A robot's elbow is opened by an actuator that pushes a knee joint. From the knee, one link on each side of the arm drives the forearm.

- Pins: 12 mm, both parallel to the elbow's axis, 112.0 mm apart. They run dry and turn slowly under load.
- Room: from 29.8 to 37.2 mm from the arm's middle plane, between another lever and the arm's side plate. The retaining clips and pin ends need about 2.5 mm of that on the outside.
- Force: 3.4 kN per link at the motor's peak, pushing or pulling.
- The straight line between the pins is free at every angle of the elbow.
- Open to rain and dust.
- 200 a year.

With a free straight line between the pins, a flat bar is the lightest shape. Steel keeps it thin enough for the gap: S355, laser-cut at 3.4 mm, with the eyes reamed afterwards and the link zinc-plated.

Each eye is bored to 14 mm for a lined bush on the 12 mm pin, so it needs no grease. The bush sees 3,400 / (12 × 3.4) = 83 MPa, fair for slow swinging.

The bar is 23 mm wide with round ends, which leaves 4.5 mm of steel on each side of an eye. Pulling, that section carries 3,400 / 31 = 110 MPa. Pushing, the link could buckle sideways across its thin direction, but only at π² × 210,000 × 77 / 112² = 12.7 kN, more than three times the peak.

The part in CadQuery (millimetres):

```python
"""Link."""

from math import atan2, cos, degrees, dist, radians, sin
import cadquery as cq

ARM_RISE = 8.3
KNEE = (179, 10)
CRANK = (87, 21)
LINK_T = 3.42
LINK_BORE = 12
FOREARM_RISE = 12


def polar(r, angle, centre=(0, 0)):
    return centre[0] + r * cos(radians(angle)), centre[1] + r * sin(radians(angle))


def swung(p, angle, centre=(0, 0)):
    return polar(dist(p, centre), degrees(atan2(p[1] - centre[1], p[0] - centre[0])) + angle, centre)


CRANK_IN_ARM = swung(CRANK, ARM_RISE + FOREARM_RISE)
LINK_L = dist(KNEE, CRANK_IN_ARM)


def make_knee_lever(length):
    """A flat link, its eyes bored for bushes: the knee pin at the origin, the forearm's pin along x.
    z = 0 is the face toward the arm's middle plane, 30.3 from it."""
    width = LINK_BORE + 11
    return (
        cq.Workplane("XY")
        .center(length / 2, 0)
        .slot2D(length + width, width)
        .extrude(LINK_T)
        .faces(">Z")
        .workplane(origin=(0, 0, 0))
        .pushPoints([(0, 0), (length, 0)])
        .hole(LINK_BORE + 2)
    )


result = make_knee_lever(LINK_L)
```
